- Lets a utility lock a terminal cover with sealing wire. It is pushed into the housing once, by hand, and must not pull out again.
- Seat: a notch in the housing, 6.4 mm wide, open to the front and top. Datum: its floor and back wall.
- Back wall: 8 mm thick, with a socket 5.9 mm wide, from 0.1 to 3.5 mm above the floor, open behind.
- Cover: lowered from above afterwards; its top surface is 10.4 mm above the floor. It has a slot 6.0 x 2.4 mm, centred 1 mm in front of the back wall.
- Sealing wire: must pass above the cover, through a hole of about 2 mm.
- Indoors, flame-retardant; 50,000 a year.

The tab is a flat plate, 5.6 x 2 mm, that passes the cover's slot with 0.2 mm to spare all round. It is 16 mm high, which puts a 2.2 mm eye wholly above the cover with 1.7 mm of tab below it.

Two prongs at its foot run through the 8 mm socket. Each ends in a barb that stands 0.45 mm past the socket's edge. Pushed in, a prong about 1.2 mm thick bends over 8.2 mm: 1.5 x 1.2 x 0.45/8.2² = 1.2 % strain, easy for polycarbonate. The barbs then spring out behind the wall with square faces, so the tab does not pull back. Once the cover is on, its slot also holds the tab upright.

Eye and prongs all point the same way, so a two-plate mould makes it without slides.

The part in FreeCAD (millimetres):

```python
"""Seal tab. It stands through the cover; a sealing wire through its eye keeps the cover on."""

import math
import FreeCAD as App
import Part
from FreeCAD import Vector

PLAY = 0.2
RIB = 1.1
DRAFT = 0.5
SLOPE = math.tan(math.radians(DRAFT))
NOTCH_Y = 14.5
SOCKET_X, SOCKET_Y = 2.95, 6.5  # the seal tab's socket, behind the notch
LEAD_IN = 0.5
TAB_W, TAB_T, TAB_H, TAB_EYE = 5.6, 2, 16, 2.2
PRONG_T, PRONG_H, BARB, BARB_L = 1.3, 3.3, 0.45, 2  # two barbed prongs snap through the socket


def prism(points, direction):
    """A closed outline through the points, extruded."""
    return Part.Face(Part.makePolygon(points + points[:1])).extrude(direction)


side, reach = TAB_W / 2, NOTCH_Y - SOCKET_Y + PLAY

tab = Part.makeBox(TAB_W, TAB_T, TAB_H, Vector(-side, -TAB_T, 0))
top_corners = [e for e in tab.Edges
               if abs(e.CenterOfMass.z - TAB_H) < 1e-6 and abs(e.CenterOfMass.y + TAB_T / 2) < 1e-6]
tab = tab.makeFillet(TAB_T, top_corners)
tab = tab.cut(Part.makeCylinder(TAB_EYE / 2, TAB_T + 2, Vector(0, -TAB_T - 1, TAB_H - TAB_W / 2), Vector(0, 1, 0)))

prong = prism([Vector(side - PRONG_T, 0, 0),
               Vector(side, 0, 0),
               Vector(side + reach * SLOPE, reach, 0),
               Vector(SOCKET_X + BARB, reach, 0),
               Vector(SOCKET_X + BARB, reach + LEAD_IN, 0),
               Vector(side - PLAY, reach + BARB_L, 0),
               Vector(side - RIB, reach + BARB_L, 0)], Vector(0, 0, TAB_H))
# the prongs get thinner in z towards their tips
taper = prism([Vector(0, 0, 0),
               Vector(0, TAB_H, TAB_H * SLOPE),
               Vector(0, TAB_H, PRONG_H - TAB_H * SLOPE),
               Vector(0, 0, PRONG_H)], Vector(TAB_W, 0, 0))
prong = prong.common(taper)

result = tab.multiFuse([prong, prong.mirror(Vector(0, 0, 0), Vector(1, 0, 0))]).removeSplitter()
Part.show(result)
```
